- Removable lid over a motor's encoder, opened when the encoder is changed.
- Datum: joint plane with the barrel, z = 0, positive into the barrel.
- Barrel: 100.6 mm across, bore 95 mm and 7 mm deep with a lead-in ramp. Four M4 threads on a 112 mm circle at 45°, in ears 8.4 mm wide.
- The encoder's plug, with a 4 mm cable, stands out to z = -5.6 and must stay clear of the lid.
- Space ends at z = -68.
- IP65, hosed down; no load but handling.
- The lid may stick after years in place; a fitter must get it off with a screwdriver and without harm to the sealing.
- Yearly need: 6,000.

A shallow cup with ears is cheap to die-cast in A380, and only the sealing lip and joint face need turning.

The cup is 17 mm deep with a 2.5 mm floor, so its inside ends at z = -14.5, 8.9 mm behind the plug. The ears are 3 mm thick with cored screw holes.

The lip is 94.96 mm across and 6 mm long. A 1.5 mm O-ring lies in a groove of 92.7 mm root diameter, which leaves (95 - 92.7)/2 = 1.15 mm and squeezes the cord by 23 %. Sealing on the bore means that the four screws need not press a gasket evenly.

Two notches, 10 mm wide and 1.5 mm deep, lie opposite each other in the rim. They are outside the lip, so a screwdriver never reaches the seal.

The model, in build123d:

```python
"""Rear cover."""

import functools
import math
from build123d import *

REGISTER_PLAY = 0.04
LEAD_IN = 0.5
STOCK = 0.5  # on the faces of castings that are machined
DRAFT = 1
CORE_DRAFT = 2
M4_CLEAR = 4.5
BARREL_D = 100.6
EAR_PCD, EAR_D, EAR_BLEND = 112, 8.4, 2  # the ears match those at the barrel's end
COVER_DEPTH, COVER_T, COVER_EDGE_R, EAR_T = 17, 2.5, 2.5, 3
COVER_SEAT_D, COVER_LIP_L, COVER_BORE = 95, 6, 89.6
COVER_GROOVE_D = 92.7
COVER_GROOVE_W = 2.1
COVER_GROOVE_AT = 1.8
PRY_W, PRY_H, PRY_ANGLES = 10, 1.5, (63, 243)  # notches for a screwdriver in the rim, outside the seal
BELOW = (Align.CENTER, Align.CENTER, Align.MAX)


def lean(height, degrees):
    return height * math.tan(math.radians(degrees))


def outline(points, plane=Plane.XY):
    """A face through (u, v) or (u, v, corner radius)."""
    with BuildSketch() as sketch:
        Polygon(*[p[:2] for p in points], align=None)
        for radius in {p[2] for p in points if len(p) > 2}:
            corners = [Vector(p[:2]) for p in points if p[2:] == (radius,)]
            fillet([v for v in sketch.vertices() if any((Vector(v) - c).length < 1e-6 for c in corners)], radius)
    return plane * sketch.sketch


def half_section(points):
    """A face through (radius, z), to be revolved about z."""
    return outline(points, Plane.XZ)


def sector(inner, outer, start, end):
    with BuildSketch() as sketch:
        with BuildLine():
            ends = [CenterArc((0, 0), r, start, end - start) for r in (inner, outer)]
            Line(ends[0] @ 0, ends[1] @ 0)
            Line(ends[0] @ 1, ends[1] @ 1)
        make_face()
    return sketch.sketch


def eared_circle(grow=0.0):
    """The section of barrel and cover, with four ears for the cover screws."""
    with BuildSketch() as sketch:
        Circle(BARREL_D / 2 + grow)
        with PolarLocations(EAR_PCD / 2 - EAR_D / 2, 4, 45):
            SlotCenterToCenter(EAR_D, EAR_D + 2 * grow)
        fillet([v for v in sketch.vertices() if abs(Vector(v).length - BARREL_D / 2 - grow) < 1e-4 and abs(v.Y) > EAR_D], EAR_BLEND)
    return sketch.sketch


@functools.cache
def pry_notches():
    root = COVER_SEAT_D / 2 + STOCK + 0.2
    with BuildPart() as notches:
        with BuildSketch(Plane.XY.offset(STOCK)):
            for angle in PRY_ANGLES:
                arc = math.degrees(PRY_W / BARREL_D)
                add(sector(root, BARREL_D / 2 + 2, angle - arc, angle + arc))
        extrude(amount=-PRY_H - STOCK, taper=3)
    return notches.part


@functools.cache
def rear_cover_casting():
    outer, lip, lip_end = BARREL_D / 2 - 0.1, COVER_SEAT_D / 2 + STOCK, COVER_LIP_L + STOCK
    with BuildPart() as casting:
        extrude(Plane.XY.offset(STOCK) * eared_circle(), EAR_T + STOCK, dir=(0, 0, -1), taper=DRAFT)
        revolve(half_section([(0, lip_end), (lip, lip_end), (lip + lean(COVER_LIP_L, DRAFT), STOCK), (outer, STOCK),
                              (outer - lean(COVER_DEPTH, DRAFT), -COVER_DEPTH, COVER_EDGE_R), (0, -COVER_DEPTH)]), Axis.Z)
        revolve(half_section([(0, lip_end), (COVER_BORE / 2, lip_end), (COVER_BORE / 2 - lean(COVER_DEPTH, CORE_DRAFT), COVER_T - COVER_DEPTH, 1.5),
                              (0, COVER_T - COVER_DEPTH)]), Axis.Z, mode=Mode.SUBTRACT)
        with Locations((0, 0, STOCK)), PolarLocations(EAR_PCD / 2, 4, 45):
            Cone(M4_CLEAR / 2, M4_CLEAR / 2 + lean(EAR_T + STOCK, 3), EAR_T + STOCK, align=BELOW, mode=Mode.SUBTRACT)
        add(pry_notches(), mode=Mode.SUBTRACT)
    return casting.part


lip, root, end, inner = (COVER_SEAT_D - REGISTER_PLAY) / 2, COVER_GROOVE_D / 2, COVER_LIP_L, COVER_BORE / 2 - 1
near, far = COVER_GROOVE_AT, COVER_GROOVE_AT + COVER_GROOVE_W
with BuildPart() as cover:
    add(rear_cover_casting())
    revolve(half_section([(EAR_PCD, 0), (lip, 0), (lip, near), (root, near), (root, far), (lip, far), (lip, end - LEAD_IN), (lip - LEAD_IN, end),
                          (inner, end), (inner, end + 1), (EAR_PCD, end + 1)]), Axis.Z, mode=Mode.SUBTRACT)

result = cover.part
```
